Between a robot's turret floor and its upright swing motor stands a hollow support, which also houses the bearing and seal of the drive pinion. The floor has a 110 mm pilot bore, 10 deep, an O-ring 127 mm across its middle, and four M12 threads on a 200 circle. The motor has a 180 mm square flange, a 114.3 pilot, matching M12 holes and a shaft 70 long. The pinion's 50 mm journal carries a 6010 bearing (80 outside, 16 wide) from 6 below the floor to 10 above, and needs a 50 × 72 × 8 lip seal over it. The shaft must end above the seal. The motor alone fixes the pinion's height. The bearing takes about 5.5 kN sideways; 600 supports are made a year.

Alignment decides this part: bearing, seal, floor pilot and motor pilot must share one axis. It is cast in ductile iron round a core, and the spigot, bearing seat and seal seat are turned in one chucking. The motor pilot opens the other way and needs a second, centred on the finished bearing seat within 0.02: the pinion sits on the motor's shaft, and an offset there would bend the shaft and load the bearing.

The bearing seat is 80.02 mm, so the outer ring can slide, and it is 18 deep for a 16 mm ring. Those 2 mm let the motor's own bearings set the pinion's height without a fight. The seal sits directly above, ending 24 over the floor. With the motor face at 102, the 70 mm shaft ends at 32, clear of the seal.

Four long screws pass right through motor and pedestal into the floor, so the body needs no flanges of its own. Its outline bulges round the four 13.5 mm holes and draws in to 86 mm from the axis between them, which still covers the O-ring.

The model, in CadQuery:

```python
"""Motor pedestal."""

import math
import cadquery as cq

STOCK = 3
DRAFT = 1.5
LEAD = 0.8
MILLED_FIT = 0.18
CLEARANCE = {12: 13.5}

MOTOR_PCD, MOTOR_PILOT = 200, 114.3  # the swing motor
SEAL = (50, 72, 8)
SPIGOT_LONG = 6
PEDESTAL_PILOT = 110
PEDESTAL_HIGH, PEDESTAL_PILOT_Z, PINION_BEARING = 102, 84, (50, 80, 16)
FLOAT, SLIDE_FIT = 2, 0.02  # the motor's bearings alone locate the pinion: the outer ring of its own bearing slides in its seat, with this room above it
PEDESTAL_STEP = PINION_BEARING[2] - SPIGOT_LONG + FLOAT
PEDESTAL_SEAL_Z = PEDESTAL_STEP + 12  # the top of the seal's seat


def belt(circles, grow=0.0, z=0.0):
    """Lines and arcs laid anticlockwise round circles (x, y, r); a negative r is a hollow corner."""
    circles = [(x, y, r + grow) for x, y, r in circles]
    pairs = list(zip(circles, circles[1:] + circles[:1]))
    ways = [
        math.atan2(yb - ya, xb - xa) + math.asin((ra - rb) / math.hypot(xb - xa, yb - ya))
        for (xa, ya, ra), (xb, yb, rb) in pairs
    ]

    def touch(circle, way):
        x, y, r = circle
        return x + r * math.sin(way), y - r * math.cos(way)

    outline = cq.Workplane("XY", origin=(0, 0, z)).moveTo(*touch(circles[0], ways[-1]))
    for k, (a, b) in enumerate(pairs):
        turn = (ways[k] - ways[k - 1]) % math.tau - (math.tau if a[2] < 0 else 0)
        outline = outline.threePointArc(touch(a, ways[k - 1] + turn / 2), touch(a, ways[k]))
        outline = outline.lineTo(*touch(b, ways[k]))
    return outline.close().val()


def turned(points):
    """A profile (r, z) revolved about Z."""
    return cq.Workplane("XZ").polyline(points).close().revolve(360, (0, 0, 0), (0, 1, 0))


def seat(d, floor, mouth):
    """A machined round seat with a lead-in chamfer at the mouth."""
    r = d / 2
    lead_z = mouth - math.copysign(LEAD, mouth - floor)
    return turned([(0, floor), (r, floor), (r, lead_z), (r + LEAD, mouth), (0, mouth)])


# The cast body drafts from the raw foot, STOCK below the machined one
flute = [(0, -108, -22), (74, -74, 24), (108, 0, -22), (74, 74, 24), (0, 108, -22), (-74, 74, 24), (-108, 0, -22), (-74, -74, 24)]
slope = math.tan(math.radians(DRAFT))
blank = cq.Workplane(
    obj=cq.Solid.makeLoft([belt(flute, -slope * (z + STOCK), z) for z in (0, PEDESTAL_HIGH)], True)
)

spigot = cq.Workplane("XY").circle((PEDESTAL_PILOT - MILLED_FIT) / 2).extrude(-SPIGOT_LONG)

room = turned([
    (0, -10), (32, -10), (32, 28),
    (55, 28), (60, 33),
    (60, PEDESTAL_PILOT_Z - 3), (55, PEDESTAL_PILOT_Z + 2),
    (54, PEDESTAL_PILOT_Z + 2), (54, PEDESTAL_HIGH + 4), (0, PEDESTAL_HIGH + 4),
])

bearing_seat = seat(PINION_BEARING[1] + SLIDE_FIT, PEDESTAL_STEP, -SPIGOT_LONG)
seal_seat = seat(SEAL[1], PEDESTAL_SEAL_Z, PEDESTAL_STEP)
motor_pilot = seat(MOTOR_PILOT, PEDESTAL_PILOT_Z, PEDESTAL_HIGH)

pedestal = (
    blank.union(spigot)
    .cut(room)
    .cut(bearing_seat)
    .cut(seal_seat)
    .cut(motor_pilot)
)

holes = (
    cq.Workplane("XY", origin=(0, 0, -1))
    .polarArray(MOTOR_PCD / 2, 45, 360, 4)
    .circle(CLEARANCE[12] / 2)
    .extrude(PEDESTAL_HIGH + 2)
)

result = pedestal.cut(holes)
```
